In the middle of a spin coater's lift-out bowl, this part keeps resist and solvent away from the spindle, and if the drain blocks it lets the bowl spill through the middle before the spindle's guard tube floods. Heights are from the underside of the bowl's floor, which is 1.2 mm stainless sheet with a 44 mm hole: the guard tube's top is at +5.2 mm, and a fixed roof below lies at -4.6 mm at radius 20 mm and falls outward. A 30 mm hub turns in the hole at up to 7,000 rpm, the bowl can sit 0.5 mm off centre and is lifted over the hub for washing, and 150 machines a year need one each.

This is a weir with a narrow window: above the bowl's floor at +1.2 mm, below the guard tube at +5.2 mm. I put its top at +4.5 mm, which holds back 3.3 mm of liquid and spills 0.7 mm before the tube would flood.

It is turned from 304 tube, so that it welds to a stainless bowl and stands the same solvents. The 43.9 mm outside fits the 44 mm hole from below. A foot of 47 mm, 1 mm thick, bears on the underside 1.5 mm all round, so the weir's height is set by a turned shoulder and not by the welder. The foot still clears the roof by over 3 mm.

The 41 mm bore leaves 5.5 mm round the hub, and 5 mm with the bowl pushed over. The ring between them is π/4 × (41² - 30²) = 613 mm², ample for a spill. The upper outer edge has a 0.5 mm chamfer.

CAD program (CadQuery, mm):

```python
"""Bowl collar. Raised centre that keeps the liquid from the shaft. Origin: its shoulder, under the bowl."""

import cadquery as cq

EDGE = 0.5  # chamfer on turned edges
COLLAR_D, COLLAR_BORE, COLLAR_H = 44, 41, 4.5
COLLAR_FOOT_D, COLLAR_FOOT_T, WELD_PLAY = 47, 1, 0.1

foot = cq.Workplane("XY").circle(COLLAR_FOOT_D / 2).extrude(-COLLAR_FOOT_T)

collar = (
    cq.Workplane("XY")
    .circle((COLLAR_D - WELD_PLAY) / 2)
    .extrude(COLLAR_H)
    .faces(">Z")
    .edges()
    .chamfer(EDGE)
    .union(foot)
    .faces(">Z")
    .workplane(origin=(0, 0, COLLAR_H))
    .hole(COLLAR_BORE)
)

result = collar
```
